The head joins a tile cutter's handle to its carriage. Datum: shaft axis, x toward the grip, z up, y from the mid-plane; mm.
- Turns on a 16 mm shaft, between shims 21.5 each side.
- Takes a 22 mm tube along x from x 56, with a 4 mm cross pin.
- Takes a cutting stem at x 38: 12 mm shank, shoulder at z −28, M5 clamp screw.
- Carries two 6 mm pawls, y 22 to 28, on a 10 mm pin at x 50, z 34. Their 6 mm springs push along x at y 25.2, z −17, and seat at x 66.
- A fork sweeps within 30 mm of the shaft, from y 16.3 outward.
- Two rods cross over the head and swing about the shaft: a 10 mm one, 23 mm from the shaft's axis, from 77° to 163° up from x; and an 8 mm one, 29 mm from it, from 51° to 137°, which stops against the head at 51°.
- The downstroke ends on two carriage lugs, x 59 to 68, from y 35.5 outward, at z −15.
- The hand pushes 583 N at x 405.
- 8,000 a year.

Nine neighbours meet in this piece, and a die casting in A380 reaches them all. It is parted at z 0, through shaft and tube, so that one plane serves both side-cored bores. The bores are then drilled or reamed and the casting is tumbled.

Two cheeks stand 21.8 mm out, just inside the pawls, and narrow to 16 mm round the shaft so that the fork can pass. Ears rise from them to the pawl pin. Over the shaft the cheeks stay low, so that the two cross rods can pass.

The tube's socket is 40 mm deep and 33 mm across, with a 37 mm band at its mouth and gussets to the cheeks. At the cross pin the hand's moment is 583 x 329 = 192 N·m. The ring alone, less the pin's holes, works at about 83 MPa.

Wings at x 63.5 to 70 seat the springs and land on the lugs. Each takes 583 x 405 / 66 / 2 = 1.8 kN, so it is 15 mm deep where it lands, with a 4 mm cove at its root. A small guard on each wing keeps the spring from swaying off.

CAD program (FreeCAD, mm):

```python
"""Handle head."""

import FreeCAD as App
import Part
from FreeCAD import Vector
from math import radians, sin, tan

SHAFT_D = 16
HEAD_Y, WAIST_Y, PLATE_Y, PLATE_T = 21.8, 16, 22, 6
SHIM_T = 0.5
HUB_Y = PLATE_Y - SHIM_T
PIN_PLAY = 0.15
WING_TIP, WING_Z, WING_COVE, LUG_Y, LUG_DRAFT = 42, -15, 4, 35.5, 1.5
TUBE_D = 22
TUBE_X = (56, 462)
CHEEK_END, WEB_END, GUSSET_Y, GUSSET_T = 62.5, 60, 15.1, 5.4  # the cheeks run on behind the web, to give the pawl pin its edge
HEAD_END, HEAD_PIN_X, BAND_L = 96, 76, 10
STEM_X = 38
SHANK_D = 12
STEM_SEAT = -28
STEM_TOP = 18
CLAMP_Z = -20
CLAMP_BOSS = 14.5
PAWL_AT = (50, 34)
PAWL_PIN_D = 10
SPRING_Z = -17
WING_X = (63.5, 70)
WING_SEAT = 2.5
GUARD_Y, GUARD_L, GUARD_T = 29.9, 7.5, 2.5

O, X, Y, Z = Vector(0, 0, 0), Vector(1, 0, 0), Vector(0, 1, 0), Vector(0, 0, 1)


def mirrored(half):
    return half + [(-a, *rest) for a, *rest in reversed(half) if a]


def rect(x, y, length, width):
    """The corners of a rectangle about its centre, anticlockwise."""
    a, b = length / 2, width / 2
    return [(x - a, y - b), (x + a, y - b), (x + a, y + b), (x - a, y + b)]


def outline(points, across=X, up=Y):
    """Draws a polygon on the plane of two axes; a third number is that corner's own radius."""
    at = [across * p[0] + up * p[1] for p in points]
    count = len(points)
    corners = []
    for i, p in enumerate(points):
        r = p[2] if len(p) > 2 else 0
        if not r:
            corners.append([at[i]])
            continue
        back = (at[i - 1] - at[i]).normalize()
        ahead = (at[(i + 1) % count] - at[i]).normalize()
        half = back.getAngle(ahead) / 2
        middle = (back + ahead).normalize()
        reach = r / tan(half)
        corners.append([at[i] + back * reach, at[i] + middle * (r / sin(half) - r), at[i] + ahead * reach])
    edges = []
    for i, corner in enumerate(corners):
        if len(corner) == 3:
            edges.append(Part.Arc(*corner).toShape())
        edges.append(Part.LineSegment(corner[-1], corners[(i + 1) % count][0]).toShape())
    return Part.Wire(edges)


def inset(points, d):
    """Moves the sides of an anticlockwise polygon in by d; its rounded corners keep their centres."""
    moved = []
    for i, (x, y, *radius) in enumerate(points):
        at = Vector(x, y, 0)
        before = (at - Vector(*points[i - 1][:2])).normalize()
        after = (Vector(*points[(i + 1) % len(points)][:2]) - at).normalize()
        at = at + Vector(-before.y - after.y, before.x + after.x, 0) * (d / (1 + before.dot(after)))
        change = -d if before.cross(after).z > 0 else d
        moved.append((at.x, at.y, *[r + change for r in radius]))
    return moved


def drafted(points, height, taper, radius=0):
    """A prism on a level outline that narrows from its foot by its draft, with its sharp corners kept sharp."""
    if radius:
        points = [(x, y, radius) for x, y in points]
    tip = outline(inset(points, abs(height) * tan(radians(taper))))
    tip.translate(Vector(0, 0, height))
    return Part.makeLoft([outline(points), tip], True, True)


def peg(at, along, d, length, taper=0):
    """A round boss, core or pin that narrows from its foot by its draft."""
    tip = d / 2 - length * tan(radians(taper))
    at, along = Vector(*at), Vector(*along)
    return Part.makeCone(d / 2, tip, length, at, along) if taper else Part.makeCylinder(d / 2, length, at, along)


def hole(at, along, d, depth, **more):
    return dict(at=at, along=along, d=d, depth=depth, **more)


def land(y):
    """The height, across the handle, at which the head's wings meet the carriage's lugs."""
    return WING_Z + (y - LUG_Y) * tan(radians(LUG_DRAFT))


HEAD_HOLES = [hole((0, -HUB_Y, 0), (0, 1, 0), SHAFT_D - 0.3, 2 * HUB_Y + 3, ream=SHAFT_D), hole((PAWL_AT[0], -HEAD_Y, PAWL_AT[1]), (0, 1, 0), PAWL_PIN_D + PIN_PLAY, 2 * HEAD_Y + 2),
              hole((HEAD_END, 0, 0), (-1, 0, 0), TUBE_D + 0.2, HEAD_END - TUBE_X[0]), hole((HEAD_PIN_X, 0, 19), (0, 0, -1), 4, 40),
              hole((STEM_X, 0, STEM_SEAT), (0, 0, 1), SHANK_D - 0.3, STEM_TOP - STEM_SEAT + 2, ream=SHANK_D), hole((STEM_X - CLAMP_BOSS - 1, 0, CLAMP_Z), (1, 0, 0), 4.2, CLAMP_BOSS, tap=5)]
HEAD_HOLES += [hole((WING_X[0], s * (PLATE_Y + PLATE_T / 2 + 0.2), SPRING_Z), (1, 0, 0), 6.5, WING_SEAT) for s in (-1, 1)]


def head_cores():
    socket_core = [peg((HEAD_END, 0, 0), (-1, 0, 0), TUBE_D - 0.4, HEAD_END - TUBE_X[0], 1.2), peg((TUBE_X[0], 0, 0), (-1, 0, 0), TUBE_D - 5, 4, 3)]
    return [peg((0, s * (HUB_Y + 1), 0), (0, -s, 0), SHAFT_D - 0.6, HUB_Y + 1, 2) for s in (-1, 1)] + socket_core


def head_casting():
    """Two cheeks and a web, waisted for the fork; parted at z = 0, through the main shaft and the tube."""
    x, z = PAWL_AT
    inner = GUSSET_Y - GUSSET_T / 2
    cheek = [(WEB_END, inner), (CHEEK_END + 1, inner), (CHEEK_END + 1, HEAD_Y), (35, HEAD_Y), (31, WAIST_Y, 4), (-15, WAIST_Y)]
    plan = [(u, -v, *r) for u, v, *r in reversed(cheek)] + cheek
    # above the parting, the corners between web and cheeks open into cones
    coned = [(*p, 0.01) if p[0] == WEB_END else p for p in plan]
    head = drafted(coned, z + 14, 1.2).fuse(drafted(plan, -(z + 14), 1.2))

    side = Part.Face(outline(
        [(-14.5, 1), (-14.5, -1), (-13, -14.5, 10), (WEB_END - 0.6, -20, 5), (WEB_END, 0), (CHEEK_END, 0), (CHEEK_END - 0.8, z + 12.5, 10), (x - 10, z + 12.5, 9.5), (27, 19, 24), (-13, 14.5, 7)],
        X, Z,
    )).extrude(Y * (2 * (HEAD_Y + 1)))
    side.translate(Y * -(HEAD_Y + 1))
    head = head.common(side)

    # scoop between the ears
    head = head.cut(Part.Face(outline(mirrored([(13.5, 26, 9), (14.3, z + 15)]), Y, Z)).extrude(X * 70))

    for pocket, radius in (
        ([(-9, -9), (29.2, -9), (29.2, 9), (-9, 9)], 1.1),
        ([(35, -15), (55, -15), (54, -10), (54, 10), (55, 15), (35, 15)], 1.5),  # its rear corners core out the roots of the ears
    ):
        core = drafted(pocket, 48, -1.5, radius)
        floor = min(core.Faces, key=lambda face: face.CenterOfMass.z)
        core = core.makeFillet(1, floor.Edges)
        head = head.cut(core.translated(Z * 2)).cut(core.mirror(O, Z).translated(Z * -2))

    bosses = [peg((0, 1 - WAIST_Y, 0), (0, 1, 0), 26, 2 * WAIST_Y - 2), peg((0, -HUB_Y, 0), (0, 1, 0), 23, 2 * HUB_Y)]
    bosses += [peg((STEM_X, 0, 0), (0, 0, -1), 22, -STEM_SEAT, 1.5), peg((STEM_X, 0, 0), (0, 0, 1), 22, STEM_TOP - 4, 3)]
    for boss in bosses:
        head = head.fuse(boss)

    # rib that takes the stem's screw
    rib = drafted(rect(STEM_X - CLAMP_BOSS / 2, 0, CLAMP_BOSS, 10), STEM_SEAT + 2, 1, 2)
    head = head.fuse(rib)

    head = head.fuse(peg((TUBE_X[0], 0, 0), (1, 0, 0), TUBE_D + 11, HEAD_END - TUBE_X[0]))
    head = head.fuse(peg((HEAD_END, 0, 0), (-1, 0, 0), TUBE_D + 15, BAND_L))
    head = head.fuse(peg((HEAD_END - BAND_L, 0, 0), (-1, 0, 0), TUBE_D + 15, 3, 45))  # the band at the socket's mouth slopes into it, for draft

    # gussets tie the socket to the cheeks
    gusset = drafted(rect(72, GUSSET_Y, 32, GUSSET_T), z + 2, 1.2, 2)
    gusset = gusset.fuse(gusset.mirror(O, Z))
    side = Part.Face(outline(
        [(56, -20), (65, -20), (65, -2), (88, -2), (88, 5), (68, 18, 30), (59, z + 1), (56, z + 1)],
        X, Z,
    )).extrude(Y * (2 * HEAD_Y))
    side.translate(Y * -HEAD_Y)
    gusset = gusset.common(side)
    head = head.fuse(gusset).fuse(gusset.mirror(O, Y))

    # wings that seat the pawl springs and land on the carriage's lugs
    middle = sum(WING_X) / 2
    wings = drafted(rect(middle, 0, WING_X[1] - WING_X[0], 2 * WING_TIP), 5.5 - SPRING_Z, 1.2)
    # guards keep the springs on the pawls; they run on into the wings
    guard_end = WING_X[0] - GUARD_L
    for s in (-1, 1):
        guard = rect((guard_end + middle) / 2, s * GUARD_Y, middle - guard_end, GUARD_T)
        wings = wings.fuse(drafted(guard, 5.5 - SPRING_Z, 1.2))
    wings = wings.fuse(wings.mirror(O, Z))
    tip, root = WING_TIP + 1, LUG_Y - WING_COVE
    front = Part.Face(outline(
        mirrored([(GUSSET_Y, 6), (PLATE_Y + 1, 0), (tip, 0), (tip, land(tip)), (root, land(root), WING_COVE), (root - 0.6, SPRING_Z - 6)]),
        Y, Z,
    )).extrude(X * HEAD_END)
    head = head.fuse(wings.common(front))

    for core in [peg((STEM_X, 0, 0), (0, 0, way), SHANK_D - 2.1, 30, -1.7) for way in (-1, 1)] + head_cores():
        head = head.cut(core)
    return head


piece = head_casting()

for h in HEAD_HOLES:
    d = h.get("tap") or h.get("ream") or h["d"]
    step = [(d / 2, h["depth"] - 0.5), (h["d"] / 2, h["depth"] - 0.5)] if d > h["d"] else []
    profile = [(0, 0), (d / 2, 0), *step, (h["d"] / 2, h["depth"]), (0, h["depth"] + 0.3 * h["d"])]
    drill = Part.Face(outline(profile, X, Z)).revolve(O, Z, 360)
    drill.Placement = App.Placement(Vector(*h["at"]), App.Rotation(Z, Vector(*h["along"])))
    piece = piece.cut(drill)

result = piece.removeSplitter()
Part.show(result)
```
